Optical splices rest in this part: 24 of them, in protectors 40 to 45 mm long and 2.4 to 3 mm thick, with their spare fibre coiled around them at no less than 30 mm radius. Two such parts stack on two M4 studs 56 mm apart, under a lid and nuts; measured from the midpoint between the studs, fibres arrive parallel to the studs' line, 46 mm to either side of it, and have to be tied down there. Neighbours leave 190 mm along that line, 115 mm across it and 13 mm of height for each, indoors, and 8,000 are needed a year.

Many thin ribs at 8,000 a year mean an injection moulding, in ABS, 160 x 105 x 11 mm with 1.8 mm walls.

Two banks of six grooves, each two protectors deep, hold 24. The innermost groove lies 13 mm off the middle, so a fibre turning to the opposite wall has a radius of (50.7 + 13) / 2 = 31.8 mm.

The grooves are 3.1 mm wide between kinked blades. The 0.9 mm kink leaves 2.2 mm in a straight line, so even a 2.4 mm protector is gripped. Slots in the floor free all but the outermost blades along 46 mm, so they spring for 3 mm ones.

The end walls stop 9 mm short of the long walls. This gives an inlet at each corner, with a saddle for a tie. Six tabs keep the coil down. A window through the floor under each tab, saddle and sprung blade lets the mould form them without slides. Bosses as high as the walls carry the next tray.

The part in CadQuery (millimetres):

```python
"""Splice tray."""

import cadquery as cq

M4_CLEAR = 4.5
DRAFT, BLEND = 0.55, 0.6
TRAY_L = 160
TRAY_W = 105
TRAY_H = 11
TRAY_R = 35
CORNER_R = 1.5
WALL = 1.8
TRAY_STUD_X, BOSS_D = 28, 8
GROOVES, GROOVE_PITCH, FIRST_GROOVE = 6, 4.6, 13  # in each of two banks, so far out that every fibre turns at R30
BLADE_L, BLADE_T, BLADE_H, KINK_L, KINK = 54, 1.5, 7.5, 34, 0.9  # each blade's kink presses two protectors of 2.4 to 3 against the next
BLADE_SLOT = (46, 3)  # in the floor under a blade, so that it springs
KEEP_L, KEEP_W, KEEP_X = 10, 10, 22  # tabs over the fibre coil
INLET_W, SADDLE_X, SADDLE, TIE_W = 9, 74.5, (7, 4, 1.5), 3.5  # an inlet along the wall at each corner, with a saddle for a tie
BLADES = [
    cq.Location((0, 0, 0), (0, 0, turn)) * cq.Location((0, FIRST_GROOVE + (i - 0.5) * GROOVE_PITCH, 0))
    for i in range(GROOVES + 1)
    for turn in (0, 180)
]
# on the tray's outline, with x pointing inward
KEEPS = [cq.Location((x, s * TRAY_W / 2, 0), (0, 0, -90 * s)) for s in (-1, 1) for x in (-KEEP_X, KEEP_X)]
KEEPS += [cq.Location((0, 0, 0), (0, 0, turn)) * cq.Location((-TRAY_L / 2, 0, 0)) for turn in (0, 180)]
SADDLES = (2 * SADDLE_X, TRAY_W - 2 * WALL - INLET_W, 2, 2)


def tray_windows():
    """The rooms under the tray's tabs, saddles and blades, open through its floor."""
    return (
        cq.Workplane("XY")
        .pushPoints([place * cq.Location((WALL - 0.3, 0, 0)) for place in KEEPS])
        .rect(KEEP_L + 1, KEEP_W + 1.5, centered=(False, True))
        .extrude(TRAY_H - WALL, taper=1)
        .rarray(*SADDLES)
        .rect(TIE_W, INLET_W - 1)
        .extrude(WALL)
        .pushPoints([place * cq.Location((0, KINK / 2, 0)) for place in BLADES[:2 * GROOVES]])  # the two outermost blades stay rigid
        .rect(*BLADE_SLOT)
        .extrude(WALL)
    )


def rounded_block(inset, taper):
    """The tray's round-ended outline, inset and drawn up from the floor."""
    outline = (
        cq.Sketch()
        .rect(TRAY_L - 2 * inset, TRAY_W - 2 * inset)
        .vertices()
        .fillet(TRAY_R - inset)
    )
    return cq.Workplane("XY", origin=(0, 0, WALL)).placeSketch(outline).extrude(TRAY_H - WALL, taper=taper)


# round end walls, which stop short of the long ones
end_walls = (
    rounded_block(0, DRAFT)
    .cut(rounded_block(WALL, -DRAFT))
    .intersect(
        cq.Workplane("XY", origin=(0, 0, WALL))
        .rect(TRAY_L + WALL, TRAY_W - 2 * (WALL + INLET_W))
        .extrude(TRAY_H, taper=DRAFT)
    )
)
long_walls = (
    cq.Workplane("XY", origin=(0, 0, WALL))
    .rarray(1, TRAY_W - WALL, 1, 2)
    .rect(TRAY_L - 2 * CORNER_R, WALL)
    .extrude(TRAY_H - WALL, taper=DRAFT)
)
floor = cq.Workplane("XY").rect(TRAY_L, TRAY_W).extrude(WALL).edges("|Z").fillet(CORNER_R)

# the long walls are blended into the floor on the inside
tray = (
    end_walls.union(long_walls)
    .union(floor)
    .edges(cq.selectors.BoxSelector((-1, WALL / 2 - TRAY_W / 2, WALL - 0.1), (1, TRAY_W / 2 - WALL / 2, WALL + 0.1)))
    .fillet(BLEND)
)

spine = [(-BLADE_L / 2, 0), (-KINK_L / 2, 0), (0, KINK), (KINK_L / 2, 0), (BLADE_L / 2, 0)]
blade = (
    cq.Workplane("XY", origin=(0, 0, WALL))
    .polyline([(x, y - BLADE_T / 2) for x, y in spine] + [(x, y + BLADE_T / 2) for x, y in reversed(spine)])
    .close()
    .extrude(BLADE_H, taper=DRAFT)
    .val()
)
tray = tray.union(cq.Workplane("XY").pushPoints(BLADES).eachpoint(lambda loc: blade.moved(loc)))

saddles = cq.Workplane("XY", origin=(0, 0, WALL)).rarray(*SADDLES).box(*SADDLE, centered=(True, True, False))
tray = tray.union(saddles)

studs = cq.Workplane("XY").pushPoints([(-TRAY_STUD_X, 0), (TRAY_STUD_X, 0)])
boss = cq.Solid.makeCone(BOSS_D / 2, BOSS_D / 2 - 0.2, TRAY_H)
bore = cq.Solid.makeCone(M4_CLEAR / 2 - 0.1, M4_CLEAR / 2 + 0.1, TRAY_H)
tray = tray.union(studs.eachpoint(lambda loc: boss.moved(loc))).cut(studs.eachpoint(lambda loc: bore.moved(loc)))

tabs = (
    cq.Workplane("XY", origin=(0, 0, TRAY_H))
    .pushPoints([place * cq.Location((WALL / 2, 0, 0)) for place in KEEPS])
    .rect(KEEP_L, KEEP_W, centered=(False, True))
    .extrude(-WALL)
)
result = tray.union(tabs).cut(tray_windows())
```
